The crew fires our deck catapult with a 4 mm lanyard. It runs forward from the latch, turns back through a polished ring on the stand and returns to the crew. Please design the piece that holds this ring.

Datum: a point on the centreline of the top face of the stand's foot, a painted S235 box 50 mm wide fore and aft. The ring's axis lies 36 mm above it and runs along the foot, across the ship. The ring is bought: 34 mm outside, 14 mm bore, 20 mm long, and is bonded in, centred on the datum. Both runs of the lanyard leave it rearwards, the crew's about 21° outboard. At the permitted pull of 120 N each, that makes 240 N, and up to 43 N sideways.

It lives on an open deck in salt spray. Up to 60 a year.

The eye carries 240 N, 36 mm above a steel foot. A flat plate standing fore and aft, nearly in line with the pull, does this with no bend or bracket.

I cut it by laser from 6 mm S235, the foot's own steel, so it welds straight on and is painted with the stand. The base is 40 mm long and stays within the 50 mm foot. Bending there is 240 × 36 = 8.6 N m; over 1,600 mm³ that is about 5 MPa. The 43 N sideways adds 43 × 36 = 1.5 N m over only 240 mm³, about 6 MPa more. Together that is about 12 MPa, against the steel's 235. Stiffness and weldability set the thickness, not strength.

The hole is 34.3 mm, which leaves 0.15 mm of glue all round the ring. Mask the hole when the stand is painted, or the paint fills that gap. A 26 mm outer radius leaves nearly 9 mm of steel about it, and straight flanks run from there to the base. The ring is longer than the plate is thick, so it stands out 7 mm on each side and the lanyard bears on its polished lips, not on a cut edge.

CAD program (CadQuery, mm):

```python
"""Lanyard eye, drawn lying flat: x runs forward, y up from the foot, z through the plate. The brief's datum is at (0, 0, 3)."""

import math
import cadquery as cq

LEFT, RIGHT = 1, -1
LANYARD_EYE = (-320, 36)
FAIRLEAD = (14, 34, 20)
PLATE = 6


def sin(degrees):
    return math.sin(math.radians(degrees))


def cos(degrees):
    return math.cos(math.radians(degrees))


def slope(rise, run):
    return math.degrees(math.atan2(rise, run))


def tangent_point(corner, centre, radius, side):
    toward = slope(corner[1] - centre[1], corner[0] - centre[0]) + side * math.degrees(math.acos(radius / math.dist(corner, centre)))
    return centre[0] + radius * cos(toward), centre[1] + radius * sin(toward)


base = [(-20, 0), (20, 0)]
at, radius, hole = (0, LANYARD_EYE[1]), FAIRLEAD[1] / 2 + 9, FAIRLEAD[1] + 0.3
thickness = PLATE

plate = (
    cq.Workplane("XY")
    .moveTo(*base[0])
    .lineTo(*base[1])
    .lineTo(*tangent_point(base[1], at, radius, LEFT))
    .threePointArc((at[0], at[1] + radius), tangent_point(base[0], at, radius, RIGHT))
    .close()
    .moveTo(*at)
    .circle(hole / 2)
    .extrude(thickness)
)

result = plate
```
